A toy robot's knee needs a bearing between its thigh and a 2 mm steel pin.

The thigh's link is acetal. It has a hub 5 mm long, bored 6.96 mm, in which the bearing must sit fast. The link leaves a space of 8.3 mm diameter round it on both sides. The shin holds the pin 2.35 mm deep in each of two bosses whose faces are 13.3 mm apart, with the hub midway between them.

The knee swings through 43 degrees about 32 times a minute. If a child forces the foot, the joint sees about 300 N across the pin. The piece shows at the front of the knee and children can touch it, so it must hold no lead. Two go into each robot, which makes 60,000 a year.

The bush fills nearly the whole space between the shin's bosses: 13.0 mm of 13.3, or 0.15 mm at each end. The pin is then loaded close beside its supports, which keeps its bending down. At 300 N the last millimetre at each end of the bush presses with 150 N, 0.5 + 0.15 + 2.35/2 = 1.83 mm from the middle of the pin's seat. That makes 275 N mm, or about 350 MPa in a 2 mm pin; the shear is only 48 MPa. Drawn steel, which yields at about 400 MPa, bears it, but with little to spare. The mean pressure is 300/(2 × 13) = 11.5 MPa, low for brass on steel. As the pin bows, the bush's ends take more: if only the last millimetre of each bears, 150/(2 × 1) = 75 MPa, still far below the 350 MPa or so at which half-hard C260 yields.

C260 brass has no lead added, and its colour suits a part that shows. Its standard still lets in up to 0.07% of lead, and US law allows only 0.01% where children can touch, so the half-hard bar must be ordered with a certificate for 0.01% at most. It is turned from bar in one chucking, so bore and shank run true to each other.

The 7 mm shank is knurled where the acetal hub grips it. A 7.9 mm head, 4 mm long, stops the press at the hub's face and fixes the bush along the pin. The bore is 2.1 mm, a loose running fit with 0.1 mm of play on the 2 mm pin, and a lead-in on the shank starts it in the hub.

The model, in FreeCAD:

```python
"""Knee bush."""

import FreeCAD as App
import Part
from FreeCAD import Vector

LEAD_IN = 0.3
BUSH_D = 7.9
BUSH_L = 13
BUSH_SHANK_D = 7
BUSH_BORE = 2.1
KNEE_HUB_L = 5


def make_knee_bush():
    """Turns on the knee pin; its shank is knurled where the leg link sits, but the knurl is not drawn."""
    end, head = BUSH_L / 2, KNEE_HUB_L / 2
    lead_in = Part.makeCone(BUSH_SHANK_D / 2 - LEAD_IN, BUSH_SHANK_D / 2, LEAD_IN, Vector(0, 0, -end))
    shank = Part.makeCylinder(BUSH_SHANK_D / 2, head + end - LEAD_IN, Vector(0, 0, LEAD_IN - end))
    collar = Part.makeCylinder(BUSH_D / 2, end - head, Vector(0, 0, head))
    bore = Part.makeCylinder(BUSH_BORE / 2, BUSH_L + 2, Vector(0, 0, -end - 1))
    return lead_in.multiFuse([shank, collar]).cut(bore).removeSplitter()


result = make_knee_bush()
Part.show(result)
```
